Both ends of a hydraulic leg cylinder need an eye that swings on a 35 mm pin, 1,600 eyes a year in all. The eye sits between two collars whose faces are 72 mm apart, and holds two bronze bushes, 41 mm outside and 30 mm long. On one side it joins either the cylinder's S355 base cap, which has a flat face about 60 mm across, or a 38.1 mm rod of 42CrMo4, bevelled to 20 mm at its tip; both meet it 29 mm from the pin's axis. The cylinder has a 70 mm bore and can see 21 MPa. The joint works in concrete dust, and a grease gun reaches it only at right angles to the cylinder.

The greatest force is 3,848 mm² × 21 MPa = 81 kN. On two bushes that is 81,000 / (2 × 30 × 35) = 39 MPa, which greased bronze bears at this slow swing.

The eye is a tube turned from S355, which welds readily to the cap. The rod's 42CrMo4 does not: it hardens beside the weld and can crack there, so that joint is preheated to about 250 °C, welded with low-hydrogen filler and cooled slowly. With 70 mm outside and a 41 mm seat its walls are 14.5 mm thick. When the cylinder pulls, with (3,848 − 1,140) mm² × 21 MPa = 57 kN, they see about 29 MPa beside the pin, less the grease hole. A width of 70 mm leaves 1 mm at each collar.

A flat is milled 29 mm from the axis as the seat for the weld, and 8.5 mm of wall remains under it. The bushes sit flush with the ends and leave a 10 mm gap between them. The 6 mm grease hole opens into that gap, at 90° to the flat, where the gun can reach. The bore is turned small and finished after welding, since the heat distorts it.

The part in build123d (millimetres):

```python
"""Short eye. A cross tube with a flat, toward +X, on which the rod or the cap is welded. nipple: the angle of its grease hole."""

import math
from build123d import *

NIPPLE = 6  # DIN 3405 flush grease nipple, M6
EDGE = 1  # lead-in chamfer
BUSH_SEAT = 41
EYE = 70
EYE_FLAT = 29
SHORT_EYE_WIDTH = 70
LEG_NIPPLE = 90  # degrees round the pin's axis, from the flat
STANDING = (Align.CENTER, Align.CENTER, Align.MIN)


def polar(radius, angle, centre=(0, 0)):
    return centre[0] + radius * math.cos(math.radians(angle)), centre[1] + radius * math.sin(math.radians(angle))


def rounded_path(corners, closed):
    """Lines through corners (x, y) or (x, y, radius)."""
    points, runs = [Vector(c[0], c[1]) for c in corners], []
    for k, corner in enumerate(corners):
        here = points[k]
        if len(corner) < 3 or not corner[2]:
            runs.append((here, None, here))
            continue
        back, on = (points[k - 1] - here).normalized(), (points[(k + 1) % len(points)] - here).normalized()
        half = math.radians(back.get_angle(on)) / 2
        leg = corner[2] / math.tan(half)
        runs.append((here + back * leg, here + (back + on).normalized() * (corner[2] / math.sin(half) - corner[2]), here + on * leg))
    edges = []
    for k, (start, middle, end) in enumerate(runs):
        edges += [Edge.make_three_point_arc(start, middle, end)] if middle else []
        if closed or k + 1 < len(runs):
            edges.append(Edge.make_line(end, runs[(k + 1) % len(runs)][0]))
    return Wire(edges)


def facing_up(wire):
    face = Face(wire)
    return face if face.normal_at().Z > 0 else -face


def outline(*corners):
    """A sketch through corners (x, y) or (x, y, radius)."""
    return facing_up(rounded_path(corners, True))


def panel(x0, y0, x1, y1, radius=0):
    return outline((x0, y0, radius), (x1, y0, radius), (x1, y1, radius), (x0, y1, radius))


def turned(*corners):
    """The half section, as (radius, z), of a piece that is round about Z."""
    return Plane.XZ * outline(*corners)


def sleeve(outside, bore, length, edge=EDGE, lead=EDGE, start=0):
    """The half section of a tube with chamfered ends."""
    r, ri, end = outside / 2, bore / 2, start + length
    return turned((ri + lead, start), (r - edge, start), (r, start + edge), (r, end - edge), (r - edge, end), (ri + lead, end), (ri, end - lead), (ri, start + lead))


def block(x0, x1, y0, y1, z0, z1, radius=0, mode=Mode.ADD):
    extrude(Plane.XY.offset(z0) * panel(x0, y0, x1, y1, radius), z1 - z0, dir=(0, 0, 1), mode=mode)


def rod(diameter, start, end, mode=Mode.ADD):
    way = Vector(end) - Vector(start)
    with Locations(Plane(start, z_dir=way).location):
        Cylinder(diameter / 2, way.length, align=STANDING, mode=mode)


width = SHORT_EYE_WIDTH
nipple = LEG_NIPPLE

with BuildPart() as eye:
    revolve(sleeve(EYE, BUSH_SEAT, width, start=-width / 2))
    block(EYE_FLAT, EYE, -EYE, EYE, -width, width, mode=Mode.SUBTRACT)
    rod(NIPPLE, (0, 0, 0), (*polar(EYE, nipple), 0), Mode.SUBTRACT)

result = eye.part
```
